This piece centres a gripper on its robot changer plate, and also stands guard behind the plate's locking stud. Take the floor of the plate's rear recess as zero and measure toward the tool.

- Plate recess: 25 mm across, 5 deep.
- Tool recess: 25 H7, 3 deep, facing it on the same axis.
- Stud collar: 10.5 mm across, 3 thick, lying on the recess floor at the centre. The boss must seat on that floor whatever the collar's tolerance, yet stop the collar if it is pushed back with up to 400 N.
- Fastening points: three M3 screws come through the floor on a 16 mm circle, at 30°, 150° and 270°, and reach 6.6 mm.
- Indoors, -35 to 80 °C, and as light as practical.

Both recesses are 25 mm, so one plain diameter serves them: 24.97 mm, finished in a single chucking so that plate and tool share an axis. A length of 7.5 mm fills the plate's 5 mm and stands 2.5 into the tool, clear of the bottom of its recess. Chamfers of 0.5 mm at both ends lead it in.

The collar gets a bore 11 mm across and 3.1 deep. The extra 0.1 mm lets the boss seat flat on the recess floor, and is all the stud can move before it is stopped.

The three M3 threads run right through, and the screws engage 6.6 mm, over twice their diameter, which suits aluminium. A push of 400 N puts 133 N on each. Between thread and collar bore 1 mm of metal remains.

6061-T6 keeps it to about 9 g. It is turned from bar, drilled, tapped and hard anodised. The 24.97 mm holds after anodising: a 50 µm coat adds 0.05 mm to the diameter, so it is turned to 24.92 mm, and the threads are masked.

CAD program (CadQuery, mm):

```python
"""Pilot boss. z = 0 is the floor of the plate's recess; the tool lies toward -z."""

import cadquery as cq

COLLAR_T = 3
RECESS_D, RECESS_DEPTH = 25, 5
BOSS_PLAY, BOSS_PROUD, BOSS_CHAMFER, COLLAR_BORE = 0.03, 2.5, 0.5, 11
COLLAR_GAP = 0.1  # behind the collar, so that the boss always seats flat on the recess's floor
BOSS_D = RECESS_D - BOSS_PLAY
BOSS_T = RECESS_DEPTH + BOSS_PROUD
CSK_CIRCLE, CSK_START = 16, 30
CSK_COUNT = 3
CSK_THREAD = 3

boss = (
    cq.Workplane("XY")
    .circle(BOSS_D / 2)
    .extrude(-BOSS_T)
    .edges("%CIRCLE")
    .chamfer(BOSS_CHAMFER)
    .faces(">Z")
    .workplane(origin=(0, 0, 0))
    .hole(COLLAR_BORE, COLLAR_T + COLLAR_GAP)
    .faces(">Z")
    .workplane(origin=(0, 0, 0))
    .polarArray(CSK_CIRCLE / 2, CSK_START, 360, CSK_COUNT)
    .hole(CSK_THREAD)
)

result = boss
```
